A lunar rover that is tested on loose, sharp sand needs its wheels. Each goes on an axle that runs 85 mm above the ground. Positions are along the axle, outward from its flange's outer face.

- The flange is 34 in diameter and 4 thick, with a 12 mm pilot 2 long and six M3 threads on a 26 circle.
- A gear case sits inside the wheel. It fills a radius of 60 from -42 to -10, and a nose 28 in diameter reaches -4.5.
- The tread may reach from -45, where the steered wheel would near the body, to +60.
- One wheel may carry 100 N, and drives with up to 5 N·m.
- Dust must not reach the axle through the hub. The wheel comes off from outside with a hex key.
- Low mass matters. Vacuum and cold; no rubber. Twelve a year.

At twelve a year the wheel is turned from solid 7075-T6, so drum, web and hub need no joints. The axle's height gives a diameter of 170. The drum is 80 wide, to spread the load on sand, and 3 thick.

The web, 3 mm, stands within 1 mm of the tread's middle, so a load spread over the tread hardly bends it. It also passes just outside the gear case's nose. Twenty-four arc slots in four rings take out about 60 g.

The hub plate is 6 thick. A 35 mm recess takes the flange, and a blind 12 mm pilot hole centres it and keeps dust out. Six counterbored holes leave 2.8 under the screw heads. At 5 N·m each screw's share is 5 / (0.013 × 6) = 64 N, which friction can carry.

Thirty-two grooves, 7 wide and 1 deep, run across the tread. They leave 2 mm of rim, but such shallow grooves limit the grip in loose sand.

The model, in CadQuery:

```python
"""Wheel. z runs outward from the tread's inner edge; the axle flange's outer face bears at z = 43. Drum, web and hub are one piece."""

from math import cos, radians, sin
import cadquery as cq

CLEARANCE = {2: 2.4, 2.5: 2.9, 3: 3.4, 4: 4.5}
LEAD_IN = 0.3
WHEEL_D = 170
WHEEL_W = 80
RIM_T = 3
GROOVES, GROOVE_W, GROOVE_DEPTH = 32, 7, 1
WEB_Z, WEB_T, WEB_FILLET = 39, 3, 3
SLOT_RINGS, SLOTS, SLOT_ARC = [(30, 5), (42, 7), (55, 9), (70, 11)], 6, 32  # radius, width
HUB_D, HUB_TOP, HUB_EDGE, HUB_SCREWS, HUB_PCD, HUB_COUNTERBORE = 42, 49, 1, 6, 26, (6.5, 3.2)
HUB_RECESS, HUB_SEAT, PILOT_D, PILOT_L = 35, 43, 12, 2


def polar(r, angle):
    return r * cos(radians(angle)), r * sin(radians(angle))


outer, inner, top = WHEEL_D / 2, WHEEL_D / 2 - RIM_T, WEB_Z + WEB_T
wheel = (
    cq.Workplane("XZ")
    .moveTo(0, HUB_SEAT)
    .lineTo(HUB_RECESS / 2, HUB_SEAT)
    .lineTo(HUB_RECESS / 2, WEB_Z)
    .lineTo(inner - WEB_FILLET, WEB_Z)
    .tangentArcPoint((inner, WEB_Z - WEB_FILLET), relative=False)
    .lineTo(inner, LEAD_IN)
    .lineTo(inner + LEAD_IN, 0)
    .lineTo(outer - LEAD_IN, 0)
    .lineTo(outer, LEAD_IN)
    .lineTo(outer, WHEEL_W - LEAD_IN)
    .lineTo(outer - LEAD_IN, WHEEL_W)
    .lineTo(inner + LEAD_IN, WHEEL_W)
    .lineTo(inner, WHEEL_W - LEAD_IN)
    .lineTo(inner, top + WEB_FILLET)
    .tangentArcPoint((inner - WEB_FILLET, top), relative=False)
    .lineTo(HUB_D / 2 + WEB_FILLET, top)
    .tangentArcPoint((HUB_D / 2, top + WEB_FILLET), relative=False)
    .lineTo(HUB_D / 2, HUB_TOP - HUB_EDGE)
    .lineTo(HUB_D / 2 - HUB_EDGE, HUB_TOP)
    .lineTo(0, HUB_TOP)
    .close()
    .revolve(360, (0, 0, 0), (0, 1, 0))
)

grooves = (
    cq.Workplane("XY")
    .polarArray(outer, 0, 360, GROOVES)
    .rect(2 * GROOVE_DEPTH, GROOVE_W)
    .extrude(WHEEL_W)
)
wheel = wheel.cut(grooves)

slots = cq.Workplane("XY", origin=(0, 0, WEB_Z))
for ring, (r, width) in enumerate(SLOT_RINGS):
    r_in, r_out = r - width / 2, r + width / 2
    for k in range(SLOTS):
        middle = (k + ring / 2) * 360 / SLOTS
        start, end = middle - SLOT_ARC / 2, middle + SLOT_ARC / 2
        slots = (
            slots.moveTo(*polar(r_out, start))
            .threePointArc(polar(r_out, middle), polar(r_out, end))
            .tangentArcPoint(polar(r_in, end), relative=False)
            .threePointArc(polar(r_in, middle), polar(r_in, start))
            .tangentArcPoint(polar(r_out, start), relative=False)
            .close()
        )
wheel = wheel.cut(slots.extrude(WEB_T))

wheel = (
    wheel.copyWorkplane(cq.Workplane("XY", origin=(0, 0, HUB_TOP)))
    .polarArray(HUB_PCD / 2, 0, 360, HUB_SCREWS)
    .cboreHole(CLEARANCE[3], *HUB_COUNTERBORE)
)

pilot = (
    cq.Workplane("XZ", origin=(0, 0, HUB_SEAT))
    .polyline([
        (0, 0),
        (PILOT_D / 2 + LEAD_IN, 0),
        (PILOT_D / 2, LEAD_IN),
        (PILOT_D / 2, PILOT_L + 0.5),
        (0, PILOT_L + 0.5),
    ])
    .close()
    .revolve(360, (0, 0, 0), (0, 1, 0))
)

result = wheel.cut(pilot)
```
